This is the central body of a hand-pushed desk vacuum; everything else mounts on it. Datum: deck top, z = 0, on the fan axis.

- Motor on the axis, shaft down: can 21 mm, nose 6.2 mm, two end-cap notches 3 mm wide at ±X, 22 mm above its front face.
- Two LR6 cells along X at y = ±19.2, the plus pole toward +X at y = −19.2 and toward −X at y = 19.2; contact plates 0.3 × 8.2 mm at x = ±27.5. The plate at −X, +Y carries the switch's sprung leaf; two 1.2 mm leads run from the plates at +X to the motor.
- Switch lever: pivot bore radius 12.15, swings ±7.5° about −X; arc slot 4.4 mm wide at radius 17 for a 2 mm screw; knob 16.6° wide, down to z = −3.9.
- Cover: bore radius 37.7; lugs 1.5 thick, 12° wide, inward to radius 33, at −15.5°, 103° and 241°; opens by +17°.
- Tray: seam z = −18.8, lip radius 38.55; hooks at ±Y, 4 wide, reach y = 38.45, undersides z = −3.8; tabs 9.7 × 11.1.
- Filter unit: ears at y = ±34.9, undersides z = −16.8; cage of radius 35.8, up to z = −1.7.
- 45 mm impeller down to z = −10.7, exhausting sideways.
- Hand load 10 N down; 80 mm outside.
- 30,000 a year.

So many interfaces in one piece call for injection moulding, and ABS bends well enough for the snaps. A 1.6 mm deck closes an 18.8 mm high ring.

Eight exhaust slots, about 6 mm high after draft, are formed by two side slides along X, so their end walls run parallel to X. Every hook and clip has an opening through the deck in line with its catch, which lets the mould form it without lifters.

The motor stands in an 11 mm collar whose four ribs crush 0.15 mm a side. Two fingers about 1.2 mm thick snap 0.8 mm inward over the can's lugs. Their curve makes them about 1.9 mm deep and puts their inner edges 1.07 mm from the neutral axis, so over 23 mm of length the strain is 3 × 1.07 × 0.8 / 23² = 0.5 %.

Drafted slits take the contact plates, and clips with a 13.4 mm throat hold the cells. The cells lie opposite ways, and a bare deck would not show the user which, so it carries marks 5 mm long and raised 0.3 mm under the cells' ends, 0.7 mm clear of them: + at x = 22, y = −19.2 and at x = −22, y = 19.2, and − at the other two ends. Three clasps overlap the filter's ears by 0.5 mm. Arcs at radius 37.55 centre the cover. A finger slit into the deck carries a 0.75 mm nub that clicks behind a lug.

The model, in FreeCAD:

```python
"""Chassis. Slotted ring and deck, with motor collar, cell bays and bayonet; z = 0 is the deck's top."""

import FreeCAD as App
import Part
from FreeCAD import Vector
from math import asin, copysign, cos, degrees, radians, sin, tan

BODY_R = 40
RING_H = 18.8
SEAM = 0.1  # edge break at each seam
WALL, THIN = 1.6, 1.2  # shells; inner walls
DRAFT = 0.6
PLAY = 0.15  # a side, between mouldings
FUNNEL = 0.5
SLACK, SNAP_SLACK = 0.2, 0.1  # under hooks and the screw's head; under the barbs that hold motor and carrier
BITE = 0.15  # a side: barbs and crush ribs
BAND_BORE = 37.7  # the cover's, at its lower edge
LUGS = (-15.5, 103, 241)
LUG_ARC = 12
LUG_R = 33
LUG_T = 1.5
HOOK_ARC, HOOK_R, HOOK_H = 8, 35.7, 3.2
SPIGOT_H = 2
SPIGOTS = ((10, 28), (47, 82), (148, 159), (278, 313))
CLICK_X, CLICK_Y, CLICK_W, CLICK_L, CLICK_GAP = 34, -4.25, 4.4, 12.6, 1  # its outer edge, and the nub's Y
NUB_W, NUB_H, NUB_TOP, NUB_FLANKS = 1.8, 0.75, 0.3, (40, 35)  # the flanks that the lug climbs to open and to shut
RING_BORE = 38.7
SILL_R, SILL_Z = 36.2, -10.2  # the slots' depth; heights from the deck
LINTEL_R = SILL_R + (WALL + SILL_Z) * tan(radians(DRAFT))
SLOT_Z, SLOT_H, SLOT_CORNER, SLOT_EDGE = -5.7, 5.6, 1.8, 0.4
POST_T, POST_Y, SLOT_END = 1.6, 26, 9.5
NOTCH_ARC, NOTCH_Z = 31.6, -4.4
TAB_W = 9.7
TAB_H = 11.1
TAB_FOOT = 1
POCKET_W = 5
LEDGE_Y, LEDGE_Z, CATCH = 37.85, 14.8, 0.6  # LEDGE_Z and RAMP_Z are heights from the tray's seam
RAMP_Y, RAMP_Z = 39, 13  # under each ledge, it gathers a tray that comes 1.3 off centre
MOUTH_FLAT = 33
LIP_H = 2
EAR_W, EAR_Y = 14, 34.9
CLASPS = ((1, 1), (1, -1), (-1, -1))  # their sides in X and Y; a bayonet hook has the fourth place
CLASP_X, CLASP_Y, CLASP_T, CLASP_CATCH = (3.2, 6.6), EAR_Y + 0.1, 1.3, 0.5
CLASP_Z = LIP_H - RING_H - SNAP_SLACK  # from the deck
MOTOR_D = 21
CAN_L = 20
MOTOR_Z = 0.8
NOSE_D = 6.2
CRIMP_W = 3
CRIMP_Z = CAN_L + 2
COLLAR_BORE, COLLAR_D, COLLAR_H, RIB_R, RIB_SPREAD = 21.3, 24, 11, 0.6, 38
KEEPER_W, KEEPER_CATCH, KEEPER_HEAD = 7.6, 0.8, 2.1  # two fingers snap into the notches of the motor's end cap, over the can's lugs
KEEPER_Z = MOTOR_Z + CRIMP_Z + SNAP_SLACK
VENT_R, VENT_ARC = 7.5, 70  # beside each finger, the suction behind the impeller's disc draws air down along the can
CELL_D, CELL_L, CELL_ROOM, CELL_Y = 14.3, 50.3, 14.5, 19.2
CELL_Z = 1 + CELL_D / 2
CRADLE_X, CRADLE_W, CRADLE_H = 16, 11, 4
CLIP_W, CLIP_Y, CLIP_Z, CLIP_CATCH = 10, CELL_Y + CELL_ROOM / 2 + 0.1, 4.2, 1.25  # a throat of 13.4 to the collar; the thinnest cell is 13.5
BAY_X, STRIP, SLIT = 27.5, 0.3, 0.3  # the plates' faces, their strip, and the slits that take them
PLATE_W, PLATE_H, BARB, BARB_Z = 8.2, 12.6, 0.3, 3.4
HOLDER_H, POST_H, RAIL, BUTTRESS = PLATE_H + 0.6, 4.2, 1, 2.5  # the holders stand above the plates, and fend off the cover's lugs
INNER = CELL_Y - PLATE_W / 2
SIGN_X, SIGN_L, SIGN_W, SIGN_H = 22, 5, 1, 0.3  # polarity marks on the deck, 0.7 below the cells
LEAD_D, FORK_X, FORK_Y, FORK_H = 1.2, 21, 9.2, 10  # a fork holds each lead
BOSS_R, BOSS_D, BOSS_H, PILOT_D = 17, 4, 5.2, 1.6
SCREW_L = 5
X_AXIS, Y_AXIS, Z_AXIS = Vector(1, 0, 0), Vector(0, 1, 0), Vector(0, 0, 1)


def polar(r, angle):
    return r * cos(radians(angle)), r * sin(radians(angle))


def lean(height, angle=DRAFT):
    return height * tan(radians(angle))


def profile(points):
    """A closed outline."""
    return Part.Face(Part.makePolygon([*points, points[0]]))


def turned(points, angle=360):
    """An outline in X and Z, revolved round the Z axis."""
    return profile([Vector(x, 0, z) for x, z in points]).revolve(Vector(), Z_AXIS, angle)


def bar(points, x0, x1):
    """An outline in Y and Z, extruded from x0 to x1."""
    return profile([Vector(x0, y, z) for y, z in points]).extrude(Vector(x1 - x0, 0, 0))


def oblong(x0, x1, y0, y1, z, height, taper=0):
    """A block that starts at z and narrows by the taper; a negative height goes down."""
    half_x, half_y, length = abs(x1 - x0) / 2, abs(y1 - y0) / 2, abs(height)
    inset = lean(length, taper)
    block = Part.makeWedge(-half_x, 0, -half_y, inset - half_y, inset - half_x,
                           half_x, length, half_y, half_y - inset, half_x - inset)
    block.rotate(Vector(), X_AXIS, copysign(90, height))
    block.translate(Vector((x0 + x1) / 2, (y0 + y1) / 2, z))
    return block


def sector(r0, r1, a0, a1, z=0, out=0):
    """A sector of a ring, grown by out."""
    arcs = []
    for r in (r0 - out, r1 + out):
        spread = degrees(asin(out / r))
        arcs.append([Vector(*polar(r, a), z) for a in (a0 - spread, (a0 + a1) / 2, a1 + spread)])
    inner, outer = arcs
    edges = [Part.Arc(*inner), Part.LineSegment(inner[2], outer[2]), Part.Arc(*outer[::-1]), Part.LineSegment(outer[0], inner[0])]
    return Part.Face(Part.Wire([e.toShape() for e in edges]))


def with_mirrored(shapes, normal):
    return shapes + [s.mirror(Vector(), normal) for s in shapes]


def arch(out, y):
    """The outline of a release tab, grown by out."""
    half, top = TAB_W / 2 + out, TAB_H + out
    crown = half - lean(TAB_H - TAB_W / 2, 1)
    side = [(half + TAB_FOOT, 0), (half, TAB_FOOT), (crown, top - crown)]
    points = [Vector(x, y, z - RING_H) for x, z in [(-x, z) for x, z in side[::-1]] + side]
    round_top = Part.Arc(points[-1], Vector(0, y, top - RING_H), points[0]).toShape()
    return Part.Face(Part.Wire(Part.makePolygon(points).Edges + [round_top]))


def slot(y0, y1):
    """The room of an exhaust slot, drafted along +X."""
    low, high = SLOT_Z - SLOT_H / 2 + SLOT_CORNER, SLOT_Z + SLOT_H / 2 - SLOT_CORNER
    left, right = y0 + SLOT_CORNER, y1 - SLOT_CORNER
    centres = [(right, high), (left, high), (left, low), (right, low)]
    sections = []
    for x in (SLOT_END, BODY_R + 1):
        r = SLOT_CORNER + lean(x - SLOT_END)
        corners = []
        for i, (y, z) in enumerate(centres):
            offsets = [polar(r, 90 * i + a) for a in (0, 45, 90)]
            corners.append([Vector(x, y + dy, z + dz) for dy, dz in offsets])
        edges = []
        for i, corner in enumerate(corners):
            edges += [Part.LineSegment(corners[i - 1][2], corner[0]).toShape(), Part.Arc(*corner).toShape()]
        sections.append(Part.Wire(edges))
    room = Part.makeLoft(sections, True, True)
    return room.makeFillet(SLOT_CORNER - 0.1, [e for e in room.Edges if e.BoundBox.XMax < SLOT_END + 0.1])


def fan_room():
    """The inside of the slotted ring."""
    top = -WALL
    room = turned([(0, -RING_H), (RING_BORE + FUNNEL, -RING_H), (RING_BORE, FUNNEL - RING_H), (RING_BORE - lean(RING_H - WALL), top), (0, top)])
    # sills, posts and lintels
    ring = turned([(SILL_R, SILL_Z + FUNNEL), (SILL_R + FUNNEL, SILL_Z), (BODY_R, SILL_Z), (BODY_R, top), (LINTEL_R, top)])
    ring = ring.cut(oblong(POST_T - SLOT_END, SLOT_END - POST_T, -BODY_R - 1, BODY_R + 1, SILL_Z, top - SILL_Z, DRAFT))
    return room.cut(ring)


def latch_pocket():
    """The pocket that takes a tab's hook; it opens through the deck."""
    half = POCKET_W / 2
    return [oblong(-half, half, side * (LEDGE_Y - 1), side * (LEDGE_Y + CATCH + 0.1), LEDGE_Z - RING_H, RING_H - LEDGE_Z, -DRAFT)
            for side in (1, -1)]


def deck_windows():
    """The rooms under the bayonet hooks and the cell clips; they open through the deck."""
    half = CLIP_W / 2 + 0.2
    windows = [oblong(-half, half, side * (CLIP_Y - 2.2), side * CLIP_Y, CELL_Z + CLIP_Z, -(CELL_Z + CLIP_Z + WALL), -DRAFT)
               for side in (1, -1)]
    for angle in LUGS:
        start = angle - LUG_ARC / 2
        windows.append(sector(LUG_R - PLAY, HOOK_R + 0.2, start, start + HOOK_ARC + 0.4, -WALL).extrude(Vector(0, 0, WALL + LUG_T + SLACK)))
    return windows


def in_clasp_lanes(outline):
    """An outline in Y and Z, at each clasp's place and of its drafted width."""
    shapes = []
    for sx, sy in CLASPS:
        lane = oblong(sx * CLASP_X[0], sx * CLASP_X[1], -BODY_R, BODY_R, 0, -RING_H, DRAFT)
        shapes.append(bar([(sy * y, z) for y, z in outline], -EAR_W, EAR_W).common(lane))
    return shapes


def clasps():
    """The hooks that hold the filter carrier."""
    tip, foot, splay = EAR_Y - CLASP_CATCH, CLASP_Z - 1.7, lean(-CLASP_Z)
    return in_clasp_lanes([(CLASP_Y + splay, 0), (CLASP_Y, CLASP_Z), (tip, CLASP_Z), (tip, CLASP_Z - 0.5), (tip + lean(1.2, 30), foot),
                           (CLASP_Y + CLASP_T, foot), (CLASP_Y + CLASP_T + 1.5 * splay, 0)])


def clasp_windows():
    """The rooms over the clasps' barbs; they open through the deck."""
    splay = lean(-CLASP_Z)
    return in_clasp_lanes([(MOUTH_FLAT - splay, 0), (MOUTH_FLAT, CLASP_Z), (CLASP_Y, CLASP_Z), (CLASP_Y + splay, 0)])


def slit(back, way, middle, width):
    """The drafted room of a plate that lies against a wall at x = back, held by rails on the side of way; the inner rail is low."""
    half, rails = width / 2 + BARB - BITE - lean(BARB_Z), back + way * SLIT
    inner = middle - copysign(half + THIN + 1, middle)
    return [
        oblong(back, rails, middle - half, middle + half, 0, HOLDER_H, -DRAFT),
        oblong(back, rails + way * (THIN + 0.2), middle - half + RAIL, middle + half - RAIL, 0, HOLDER_H, -DRAFT),
        oblong(back - way * lean(POST_H) / 2, rails + way * (THIN + 0.4), inner, middle, POST_H, HOLDER_H - POST_H, -2 * DRAFT),
    ]


def holder():
    """The end wall of a cell bay, toward +X and +Y."""
    half, back = PLATE_W / 2 + BARB + THIN, BAY_X + STRIP
    wall = oblong(back - SLIT - THIN, back + THIN + 0.1, CELL_Y - half, CELL_Y + half, 0, HOLDER_H, DRAFT)
    r = BAND_BORE - PLAY
    wall = wall.common(Part.makeCone(r, r - lean(HOLDER_H), HOLDER_H))
    return wall.cut(slit(back, -1, CELL_Y, PLATE_W))


def motor_collar():
    """Four crush ribs centre and grip the can."""
    collar = turned([(0, 0), (COLLAR_D / 2, 0), (COLLAR_D / 2 - lean(COLLAR_H, 1), COLLAR_H), (COLLAR_BORE / 2 + lean(COLLAR_H, 1), COLLAR_H),
                     (COLLAR_BORE / 2, MOTOR_Z), (0, MOTOR_Z)])
    rib = turned([(0, 0.2), (RIB_R, 0.2), (RIB_R, COLLAR_H - 2), (0.05, COLLAR_H - 0.3), (0, COLLAR_H - 0.3)])
    places = [polar(MOTOR_D / 2 - BITE + RIB_R, middle + side * RIB_SPREAD) for middle in (90, -90) for side in (1, -1)]
    return [collar] + [rib.translated(Vector(x, y, 0)) for x, y in places]


def vents():
    """Two gaps in the collar, which run on through the deck."""
    height, half = COLLAR_H + 1, VENT_ARC / 2
    lower = sector(VENT_R, COLLAR_D / 2, -half, half).extrude(Vector(0, 0, -WALL))
    foot = sector(VENT_R, COLLAR_D / 2 + 0.5, -half, half)
    head = sector(VENT_R, COLLAR_D / 2 + 0.5, -half, half, height, lean(height))
    upper = Part.makeLoft([foot.OuterWire, head.OuterWire], True, True)
    return with_mirrored([lower, upper], X_AXIS)


def keeper_lane():
    """The drafted width of both motor keepers."""
    return oblong(-COLLAR_D, COLLAR_D, -KEEPER_W / 2, KEEPER_W / 2, -WALL, WALL + KEEPER_Z + KEEPER_HEAD, 1)


def keepers():
    """A finger stands in each gap of the collar; its barb holds the motor down and keys it."""
    outer, inner, tip, top = COLLAR_D / 2, MOTOR_D / 2 + 0.05, MOTOR_D / 2 - KEEPER_CATCH, KEEPER_Z + KEEPER_HEAD
    fingers = turned([(inner + lean(KEEPER_Z + WALL), -WALL), (outer + 0.5, -WALL), (outer + 0.5, 0), (outer, 0), (outer - lean(top), top),
                      (inner, top), (inner, KEEPER_Z)])
    shapes = [fingers.common(keeper_lane())]
    barb = [(tip, KEEPER_Z), (inner + 0.5, KEEPER_Z), (inner + 0.5, top), (tip + lean(KEEPER_HEAD - 0.5, 30), top), (tip, KEEPER_Z + 0.5)]
    half = CRIMP_W / 2 - PLAY
    for side in (1, -1):
        shapes.append(profile([Vector(side * x, -half, z) for x, z in barb]).extrude(Vector(0, 2 * half, 0)))
    return shapes


def cell_bays():
    """Cradles, clips, end walls and polarity marks for both cells, and the forks for the leads."""
    bays = []
    for y in (-CELL_Y, CELL_Y):
        cell = Part.makeCylinder(CELL_ROOM / 2, CELL_L, Vector(-CELL_L / 2, y, CELL_Z + (CELL_ROOM - CELL_D) / 2), X_AXIS)
        for x in (-CRADLE_X, CRADLE_X):
            cradle = oblong(x - THIN / 2, x + THIN / 2, y - CRADLE_W / 2, y + CRADLE_W / 2, 0, CRADLE_H, DRAFT)
            bays.append(cradle.cut(cell))

    tip, under = CELL_Y + CELL_D / 2 - CLIP_CATCH, CELL_Z + CLIP_Z
    clip = [(CLIP_Y, 0), (CLIP_Y + THIN + 0.2, 0), (CLIP_Y + THIN - 0.1, under + 2.6), (CLIP_Y + 0.2, under + 2.6), (tip, under + 0.5), (tip, under), (CLIP_Y, under)]
    for side in (1, -1):
        bays.append(bar([(side * y, z) for y, z in clip], -CLIP_W / 2, CLIP_W / 2))

    end_wall = holder()
    bays += [end_wall, end_wall.mirror(Vector(), Y_AXIS), end_wall.mirror(Vector(), X_AXIS), end_wall.rotated(Vector(), Z_AXIS, 180)]

    back, edge = BAY_X + STRIP + THIN, INNER - BARB - THIN  # a buttress stiffens the wall at the leaf's root
    bays.append(oblong(-back - BUTTRESS, 0.4 - back, edge, edge + WALL, 0, HOLDER_H, DRAFT))

    # a minus under each cell's end; a cross stroke makes it a plus at the plus poles
    for x in (-SIGN_X, SIGN_X):
        for y in (-CELL_Y, CELL_Y):
            bays.append(Part.makeBox(SIGN_L, SIGN_W, SIGN_H, Vector(x - SIGN_L / 2, y - SIGN_W / 2, 0)))
    for x, y in ((SIGN_X, -CELL_Y), (-SIGN_X, CELL_Y)):
        bays.append(Part.makeBox(SIGN_W, SIGN_L, SIGN_H, Vector(x - SIGN_W / 2, y - SIGN_L / 2, 0)))

    half_x, half_y = (THIN + 0.2) / 2, (LEAD_D + 2 * THIN + 0.2) / 2
    for y in (FORK_Y, -FORK_Y):
        fork = oblong(FORK_X - half_x, FORK_X + half_x, y - half_y, y + half_y, 0, FORK_H, DRAFT)
        lead = oblong(FORK_X - THIN, FORK_X + THIN, y - LEAD_D / 2, y + LEAD_D / 2, CELL_Z - LEAD_D / 2, FORK_H - CELL_Z + LEAD_D, -DRAFT)
        bays.append(fork.cut(lead))
    return bays


def bayonet():
    """Arcs of a spigot centre the cover; each hook has a stop at its closed end."""
    r = BAND_BORE - PLAY
    fittings = []
    for start, end in SPIGOTS:
        spigot = turned([(r - THIN, 0), (r, 0), (r, SPIGOT_H - 0.5), (r - 0.4, SPIGOT_H), (r - THIN, SPIGOT_H)], end - start)
        fittings.append(spigot.rotated(Vector(), Z_AXIS, start))
    for angle in LUGS:
        start = angle - LUG_ARC / 2
        fittings.append(sector(LUG_R - PLAY - THIN, HOOK_R, start - 2, start + HOOK_ARC).extrude(Vector(0, 0, HOOK_H)))
    return fittings


def click():
    """The slits round the click's finger, whose root lies toward +Y, and the nub at its tip."""
    before, behind = [NUB_TOP / 2 + NUB_H / tan(radians(angle)) for angle in NUB_FLANKS]
    inner, tip, root = CLICK_X - CLICK_W, CLICK_Y - before - 0.1, CLICK_Y + CLICK_L
    slits = oblong(inner - CLICK_GAP, CLICK_X + CLICK_GAP, tip - CLICK_GAP, root, 0, -WALL)
    slits = slits.cut(oblong(inner, CLICK_X, tip, root, 0, -WALL))
    flanks = [(-before, 0), (behind, 0), (NUB_TOP / 2, NUB_H), (-NUB_TOP / 2, NUB_H)]
    nub = bar([(CLICK_Y + y, z) for y, z in flanks], CLICK_X - NUB_W, CLICK_X)
    return slits, nub


def arches():
    """The openings for both tabs, and the ramp behind the crown of each, which runs out through the pad's drafted face."""
    slope, run_out = tan(radians(30)), LEDGE_Y - PLAY
    foot = RAMP_Z - (RAMP_Y - LEDGE_Y) / slope
    ramp = [(run_out, RAMP_Z + PLAY / slope), (RAMP_Y, foot), (RAMP_Y, foot - 1), (run_out, foot - 1)]
    rooms = [arch(PLAY, -2 * BODY_R).extrude(Vector(0, 4 * BODY_R, 0))]
    for side in (1, -1):
        rooms.append(bar([(side * y, z - RING_H) for y, z in ramp], -POCKET_W / 2, POCKET_W / 2))
    return rooms


chassis = Part.makeCylinder(BODY_R, RING_H, Vector(0, 0, -RING_H))
chassis = chassis.makeChamfer(SEAM, [e for e in chassis.Edges if isinstance(e.Curve, Part.Circle)])

# Exhaust slots, four long and four short
inset = POST_T / 2 + lean(BODY_R - SLOT_END)
slots = [slot(inset, POST_Y - inset), slot(POST_Y + inset, BODY_R + 4)]
slots = with_mirrored(with_mirrored(slots, Y_AXIS), X_AXIS)
chassis = chassis.cut(slots)
skin = max([f for f in chassis.Faces if isinstance(f.Surface, Part.Cylinder)], key=lambda f: f.Area)
chassis = chassis.makeFillet(SLOT_EDGE, [e for e in skin.Edges if all(SILL_Z < v.Z < -WALL for v in e.Vertexes)])
chassis = chassis.cut(fan_room())
chassis = chassis.cut(sector(LINTEL_R, BODY_R + 1, 180 - NOTCH_ARC / 2, 180 + NOTCH_ARC / 2, NOTCH_Z).extrude(Vector(0, 0, -NOTCH_Z)))

# What stands on the deck, and a pad behind each arch for the latch
fittings = motor_collar() + cell_bays() + bayonet()
fittings.append(Part.makeCone(BOSS_D / 2, BOSS_D / 2 - lean(BOSS_H, 1), BOSS_H, Vector(-BOSS_R, 0, 0)))
half = POCKET_W / 2 + THIN
for side in (1, -1):
    fittings.append(oblong(-half, half, side * LEDGE_Y, side * (RING_BORE + 0.3), TAB_H - 2 - RING_H, RING_H - TAB_H + 1, -DRAFT))
chassis = chassis.fuse(fittings)
chassis = chassis.cut(arches() + latch_pocket() + deck_windows() + clasp_windows() + vents())
chassis = chassis.fuse(clasps() + keepers())
chassis = chassis.cut(Part.makeCylinder(NOSE_D / 2 + 0.1, 2 * RING_H, Vector(0, 0, -RING_H)))
deep, mouth_r = SCREW_L + 0.6, PILOT_D / 2 + lean(SCREW_L / 2, 1)
chassis = chassis.cut([
    Part.makeCone(mouth_r - lean(deep, 1), mouth_r, deep, Vector(-BOSS_R, 0, BOSS_H - deep)),
    Part.makeCone(mouth_r - 0.1, mouth_r + 0.3, 0.4, Vector(-BOSS_R, 0, BOSS_H - 0.4)),
])

slits, nub = click()
chassis = chassis.cut(slits).fuse(nub)

result = chassis.removeSplitter()
Part.show(result)
```
